After a compass capsule has been filled with oil, this plug closes its port for good. The port is a 2.0 mm hole, 1.6 deep, through an acrylic pad 4.2 wide; the pad's outer face is the datum. The housing's floor lies 1.7 mm outside that face, and nothing may stand out of the hole's inner end, where a dial sits close by. The faces are wet with isoparaffin when the plug goes in, and the seal must then hold 0.44 bar either way from -20 to +50 °C. One goes into each of 100,000 compasses a year.

Oil on the faces rules out a glue that needs them dry. The plug is therefore moulded in the same acrylic as the port and welded ultrasonically. A ridge 0.35 high under the head, at 1.4 mm radius, concentrates the heat and melts through the oil film. The pressure on that circle is only 0.044 × 6.2 = 0.27 N, so tightness matters more than strength.

The head is 3.6 across, which leaves at least 0.3 of the pad showing all round. At 0.8 thick it stays 0.9 clear of the housing's floor. The shank is 1.9 across with a chamfered end, so it finds the hole by itself. It is 1.4 long and stops 0.2 short of the inner end. The tool parts under the head, and the gate is on the head's rim.

The part in CadQuery (millimetres):

```python
"""Fill plug. The shank guides it into the port, and the ridge under its head is welded down through the oil."""

from math import radians, tan
import cadquery as cq

DRAFT = 1
PLAY = 0.2  # the shank stops this far short of the port's inner end
FIT = 0.1  # between shank and port, on the diameter
DIAPHRAGM_T = 1
RIDGE_W = 0.5
RIDGE_H = 0.35
FILL_D = 2
PORT_H = 0.6
PLUG_HEAD_D, PLUG_HEAD_H = 3.6, 0.8


def lean(height, angle=DRAFT):
    """How far a drafted wall leans over its height."""
    return height * tan(radians(angle))


def ridge(r, z):
    """Section of an energy director standing on z."""
    return [(r + RIDGE_W / 2, z), (r, z + RIDGE_H), (r - RIDGE_W / 2, z)]


r, head, long = (FILL_D - FIT) / 2, PLUG_HEAD_D / 2, PORT_H + DIAPHRAGM_T - PLAY
plug = (
    cq.Workplane("XZ")
    .polyline([
        (0, -PLUG_HEAD_H),
        (head - lean(PLUG_HEAD_H), -PLUG_HEAD_H),
        (head, 0),
        *ridge((FILL_D / 2 + head) / 2, 0),
        (r, 0),
        (r, long - 0.3),
        (r - 0.2, long),
        (0, long),
    ])
    .close()
    .revolve(360, (0, 0, 0), (0, 1, 0))
)

result = plug
```
